- Front half of an upright frame that carries four small motors on a model airboat. One a year.
- Datum: the frame's centre, on the flat seam where the rear half meets it.
- Motors: cans 7.0 mm across and 20 mm long, on a 60 mm square, shafts forwards. The can's front face is 11.6 mm ahead of the seam. They go in from the seam and must come out again.
- Propeller hubs: 3.6 mm across, turning 1.2 mm ahead of each can.
- Per motor: 0.18 N of thrust forwards, 0.95 mN·m of torque, 2 mN·m at a start. The can may reach 90 °C.
- A 3 mm LED with a 3.8 mm flange looks forwards beside each motor.
- The rear half is 2.5 mm thick at the body and 1.8 mm at the arms, and must be removable.
- Spray, outdoors.

Thrust pulls each motor forwards, so a 0.8 mm lip at the sleeve's front stops the can and leaves 0.4 mm to the propeller.

The shell is sintered in PA12. Printed holes come out small, so the seats are sized afterwards in a jig, all from the seam. Only the front 4 mm or so grips, at 6.9 mm on the 7.0 mm can; behind that the bore is 7.1 mm, which keeps the push short. At 90 °C the nylon bore grows about 0.05 mm, so half the interference remains, and the nylon is then only about a quarter as stiff. That leaves an eighth of the cold grip of 60 N: some 7 N, or 25 mN·m round the can. The torque is tiny beside that, 2 mN·m at a start.

The sleeves are 8.6 mm outside, a wall of 0.85 mm at the grip and 0.75 mm behind it, with four windows each. The body is hollowed to a 1 mm wall.

Two 2 mm pegs locate the rear half. Seven bosses with 1.1 mm pilots take 1.4 mm tapping screws: three in the body, and one in each arm to keep its pod shut. The LEDs sit in 3.1 mm holes, put in from behind.

CAD program (build123d, mm):

```python
"""Front shell."""

import functools
import math
from build123d import *

POWDER_GAP = 0.25
LEAD_IN_CHAMFER = 0.3
SHAFT_SPACING = 60
SHELL_WALL, FRAME_FULLNESS = 1, 2.4
WIDEST = 0.5  # the widest line of body and arms lies this far ahead of the seam
BODY_ROWS = [  # station, width, height of the canopy, depth of the belly
    (-28, 2, 1.6, 1), (-27, 6.5, 3, 1.8), (-22, 14, 5.4, 2.3), (-13, 23, 7.6, 2.5), (-3, 27, 8.6, 2.5),
    (8, 27, 8.6, 2.5), (16, 22, 7.4, 2.5), (23, 14.5, 5.4, 2.3), (27, 7, 3, 1.8), (28, 2, 1.6, 1)]
ARM_ROWS = [(9, 9, 6.2, 2), (18, 6.6, 6.6, 2), (27, 5.4, 6.2, 1.8), (33, 5.6, 5.4, 1.8), (38, 6.4, 3.8, 1.8)]
ARM_CHANNEL = (10, 31, 2.6, 4)  # from, to, width, depth
RING_OUTLINE, RING_HIGH, RING_EDGE = (8.6, 9.5, 5.1), 4.4, 0.6  # outline: reach outward, reach inward, half width
SEAM_EDGE = 0.3
TIP_AT = 9
TIP_D = 3.2
TIP_FRONT = 3.8
TIP_GAP = 0.2
POD_SLEEVE_D, POD_LIP, POD_LIP_HOLE_D, POD_EDGE = 8.6, 0.8, 5.6, 0.3  # the wall is thick enough to print
POD_WINDOW_WIDTH, POD_WINDOW_FROM, POD_WINDOW_TO, POD_WINDOW_COUNT = 2.8, 5, 10.6, 4
SEAT_SHORT, SEAT_ANGLE = 0.15, 118  # the can's rounded rim rests on the cone that the drill leaves in the lip
MOTOR_BORE = 6.9  # only the sleeve's front grips the can, and stays tight on a hot motor: about 60 N push it in or out when cold
MOTOR_GUIDE_D = 7.1
MOTOR_GUIDE_TO = 7
PEG_D = 2
PEG_LENGTH = 1.8
PEG_X = 24.5
WINDOW_R = 0.6
LED_AT, LED_BASE, LED_HOLE_D = 5.9, 1.6, 3.1
LED_FLANGE_D = 3.8
LED_FLANGE = 1
LED_WAY = 2.8
ARM_SCREW_AT, ARM_BOSS_HIGH = 22, 4.6  # a screw in each arm, at this x and y, keeps its pod shut
SCREW_PLACES = [(20, 0), (-20, 0), (9, -6), *[(a * ARM_SCREW_AT, b * ARM_SCREW_AT) for a in (1, -1) for b in (1, -1)]]  # driven from behind, clear of what the rear half carries on its back
BOSS_HEIGHTS = (5.6, 5.3, 7.3, *4 * [ARM_BOSS_HIGH])
SCREW_PILOT = 1.1
PILOT_DEPTH = 4.4
BOSS_D = 3.4
MOTOR_FRONT = 11.6
SEAT_DEPTH = MOTOR_FRONT - SEAT_SHORT
ROTORS = [("upper port", 1, 1, 1, 0), ("lower port", 1, -1, -1, 15), ("lower starboard", -1, -1, 1, 15), ("upper starboard", -1, 1, -1, 43)]


def sin(degrees):
    return math.sin(math.radians(degrees))


def cos(degrees):
    return math.cos(math.radians(degrees))


def tan(degrees):
    return math.tan(math.radians(degrees))


UP, DOWN = (Align.CENTER, Align.CENTER, Align.MIN), (Align.CENTER, Align.CENTER, Align.MAX)
PODS = [Pos(side * SHAFT_SPACING / 2, level * SHAFT_SPACING / 2) * Rot(0, 0, math.degrees(math.atan2(level, side))) for _, side, level, _, _ in ROTORS]


def evenly(rows, count):
    """Rows at even steps, on curves that pass through the given rows and never overshoot them."""
    steps = [math.dist(a, b) for a, b in zip(rows, rows[1:])]
    rates = [[(v - u) / h for u, v in zip(a, b)] for a, b, h in zip(rows, rows[1:], steps)]
    slopes = [rates[0], *([2 * p * q / (p + q) if p * q > 0 else 0 for p, q in zip(a, b)] for a, b in zip(rates, rates[1:])), rates[-1]]
    out = []
    for i in range(count):
        s, k = i * sum(steps) / (count - 1), 0
        while k < len(steps) - 1 and s > steps[k]:
            s, k = s - steps[k], k + 1
        t, h = s / steps[k], steps[k]
        out.append([(1 + 2 * t) * (1 - t) ** 2 * a + t * (1 - t) ** 2 * h * p + t * t * (3 - 2 * t) * b + t * t * (t - 1) * h * q
                    for a, b, p, q in zip(rows[k], rows[k + 1], slopes[k], slopes[k + 1])])
    return out


def oval(plane, half_width, above, below, fullness=2, count=16):
    """A smooth section that reaches above and below the plane's x axis by different amounts."""
    points = []
    for k in range(count):
        c, s = cos(360 * k / count - 90), sin(360 * k / count - 90)
        r = (abs(c) ** fullness + abs(s) ** fullness) ** (-1 / fullness)
        points.append(plane.from_local_coords((half_width * r * c, (above if s > 0 else below) * r * s)))
    return Face(Wire([Edge.make_spline(points, periodic=True, parameters=list(range(count + 1)))]))


def frame_loft(rows, count, wall=0):
    sections = [oval(Plane((x, 0, WIDEST), x_dir=(0, 1, 0), z_dir=(1, 0, 0)), w / 2 - wall, front - WIDEST - wall, rear + WIDEST, FRAME_FULLNESS)
                for x, w, front, rear in evenly(rows, count)]
    with BuildPart() as body:
        loft(sections)
    return body.part


@functools.cache
def frame_skin():
    body, arm = frame_loft(BODY_ROWS, 20), frame_loft(ARM_ROWS, 8)
    with BuildPart() as skin:
        add(body)
        with PolarLocations(0, 4, 45):
            add(arm)
    return skin.part


def pod_outline(z, reach):
    outward, inward, half_width = reach
    return oval(Plane((0, 0, z), x_dir=(0, -1, 0), z_dir=(0, 0, 1)), half_width, outward, inward)


def motor_ring():
    """The front half of a pod: the ring with its tip, and the motor's sleeve."""
    rows = [(0, SEAM_EDGE), (SEAM_EDGE, 0), (RING_HIGH - 1.5 * RING_EDGE, 0), (RING_HIGH, RING_EDGE)]
    sections = [pod_outline(z, [reach - inset for reach in RING_OUTLINE]) for z, inset in rows]
    with BuildPart() as ring:
        loft(sections, ruled=True)
        with Locations((TIP_AT, 0, TIP_GAP)):
            Cylinder(TIP_D / 2, TIP_FRONT - TIP_GAP, align=UP)
        with Locations((0, 0, RING_HIGH)):
            Cylinder(POD_SLEEVE_D / 2, MOTOR_FRONT + POD_LIP - RING_HIGH, align=UP)
        fillet(ring.edges().group_by(Axis.Z)[-1], POD_EDGE)
    return ring.part


def ring_room():
    """What is hollow in a ring and its sleeve: the motor's seat, the windows and the LED's pocket."""
    bore, guide = MOTOR_BORE / 2, MOTOR_GUIDE_D / 2
    with BuildPart() as room:
        Cylinder(bore, SEAT_DEPTH, align=UP)
        with Locations((0, 0, SEAT_DEPTH)):
            Cone(bore, 0, bore / tan(SEAT_ANGLE / 2), align=UP)
        Cylinder(guide, MOTOR_GUIDE_TO, align=UP)
        Cone(guide + LEAD_IN_CHAMFER, guide, LEAD_IN_CHAMFER, align=UP)
        Cylinder(POD_LIP_HOLE_D / 2, MOTOR_FRONT + POD_LIP, align=UP)
        for k in range(POD_WINDOW_COUNT):
            with BuildSketch(Plane.XZ.rotated((0, 0, 360 * (k + 0.5) / POD_WINDOW_COUNT))):
                with Locations((0, (POD_WINDOW_FROM + POD_WINDOW_TO) / 2)):
                    RectangleRounded(POD_WINDOW_WIDTH, POD_WINDOW_TO - POD_WINDOW_FROM, WINDOW_R)
            extrude(amount=POD_SLEEVE_D / 2 + POD_EDGE)
        with Locations((LED_AT, 0)):
            Cylinder(LED_HOLE_D / 2, 2 * RING_HIGH, align=UP)
            Cylinder(LED_FLANGE_D / 2 + POWDER_GAP, LED_BASE + LED_FLANGE, align=UP)
            Box(LED_AT, LED_WAY, LED_BASE + LED_FLANGE, align=(Align.MAX, Align.CENTER, Align.MIN))
    return room.part


skin, ring, room, canopy_room = frame_skin(), motor_ring(), ring_room(), frame_loft(BODY_ROWS[2:-2], 12, SHELL_WALL)
channel_from, channel_to, channel_width, channel_depth = ARM_CHANNEL
with BuildPart() as shell:
    add(skin)
    split(bisect_by=Plane.XY, keep=Keep.TOP)
    with Locations(*PODS):
        add(ring)
        add(room, mode=Mode.SUBTRACT)
    add(canopy_room, mode=Mode.SUBTRACT)
    with PolarLocations((channel_from + channel_to) / 2, 4, 45):
        Box(channel_to - channel_from, channel_width, channel_depth, align=UP, mode=Mode.SUBTRACT)
    for place, height in zip(SCREW_PLACES, BOSS_HEIGHTS):
        with Locations(place):
            Cylinder(BOSS_D / 2, height, align=UP)
            Cylinder(SCREW_PILOT / 2, PILOT_DEPTH, align=UP, mode=Mode.SUBTRACT)
    with Locations((PEG_X, 0), (-PEG_X, 0)):
        Cylinder(PEG_D / 2, PEG_LENGTH, align=DOWN)
    chamfer(shell.edges().group_by(Axis.Z)[0], LEAD_IN_CHAMFER)

result = shell.part
```
